This part carries a 5 kV rectifier in its cabinet; we need 300 a year. Datum: centre of the top face, x lengthwise, mm.

- Six sockets, 84 across, at x = ±51, ±153, ±255, y = 0. Each has two M4 screws 35.5 from its centre, at −25° and 155°, reaching 7.3 into the part.
- Three standoffs, 12 across, with M4 studs 7 long, at (−106, 54), (−19, 54), (198, 54).
- Three feedthroughs at x = −204, 0, 204, y = −45: spigots 12.4 across pass through, with 27 mm flanges on both faces.
- Four earthed brackets below, with M4 screws at (±286, ±44) reaching 6.1 in.

Everything on top is live or may become so. The whole unit weighs 68 N, and a user pushes on one socket with up to 50 N. The cabinet leaves 700 x 200.

Earthed screws below and live parts above call for an insulating plate with blind holes. I use G10 laminate, sawn from sheet, then drilled and tapped from each side.

The sockets reach x = ±297 and the standoffs y = 60, so 600 x 120 mm supports them all. The thickness is 12.7 mm. The bracket holes are tapped 8.6 and drilled 9.7 deep, which leaves 3 mm of laminate above them. The top holes are tapped 9.8 and drilled 10.9 deep. All have flat bottoms. Three 13 mm through holes clear the spigots.

At mid-span, the weight and the push give 68 × 572 / 8 + 50 × 572 / 4 = 12,000 N mm. Across the stud hole, the section modulus is 107 × 12.7² / 6 = 2,880 mm³, so the stress is about 4 MPa.

The part in CadQuery (millimetres):

```python
"""Plate."""

import math

import cadquery as cq

PLATE_L, PLATE_W, PLATE_T = 600, 120, 12.7
PITCH, STACKS, PHASES = 102, 6, 3
STUD_Y, SPIGOT_HOLE = -45, 13
FIX_X = 286
FIX_Y = 44
TAP_D = 4
TAP_DRILL = 3.3
TAP_DEPTH, FIX_DEPTH, TAP_ROOM = 9.8, 8.6, 1.1  # blind and flat-bottomed, so that laminate insulates the screws from the far side
SOCKET_TURN = 20
MOUNT_R = 35.5
MOUNT_ANGLE = -45
POST_XS = (-106, -19, 198)
POST_Y = 54


def around(radius, count, angle=0):
    angles = [math.radians(angle + k * 360 / count) for k in range(count)]
    return [(radius * math.cos(a), radius * math.sin(a)) for a in angles]


SOCKET_XS = [(k - (STACKS - 1) / 2) * PITCH for k in range(STACKS)]
STUD_PLACES = [((k - 1) * 2 * PITCH, STUD_Y) for k in range(PHASES)]
POST_PLACES = [(x, POST_Y) for x in POST_XS]
MOUNTS = around(MOUNT_R, 2, SOCKET_TURN + MOUNT_ANGLE)
TAPPED_PLACES = [(s + x, y) for s in SOCKET_XS for x, y in MOUNTS] + POST_PLACES

plate = (
    cq.Workplane("XY", origin=(0, 0, -PLATE_T))
    .box(PLATE_L, PLATE_W, PLATE_T, centered=(True, True, False))
    .faces(">Z")
    .workplane(origin=(0, 0, 0))
    .pushPoints(STUD_PLACES)
    .hole(SPIGOT_HOLE)
    .faces(">Z")
    .workplane(origin=(0, 0, 0))
    .pushPoints(TAPPED_PLACES)
    .cboreHole(TAP_DRILL, TAP_D, TAP_DEPTH, depth=TAP_DEPTH + TAP_ROOM)
    .faces("<Z")
    .workplane(origin=(0, 0, 0))
    .rarray(2 * FIX_X, 2 * FIX_Y, 2, 2)
    .cboreHole(TAP_DRILL, TAP_D, FIX_DEPTH, depth=FIX_DEPTH + TAP_ROOM)
)

result = plate
```
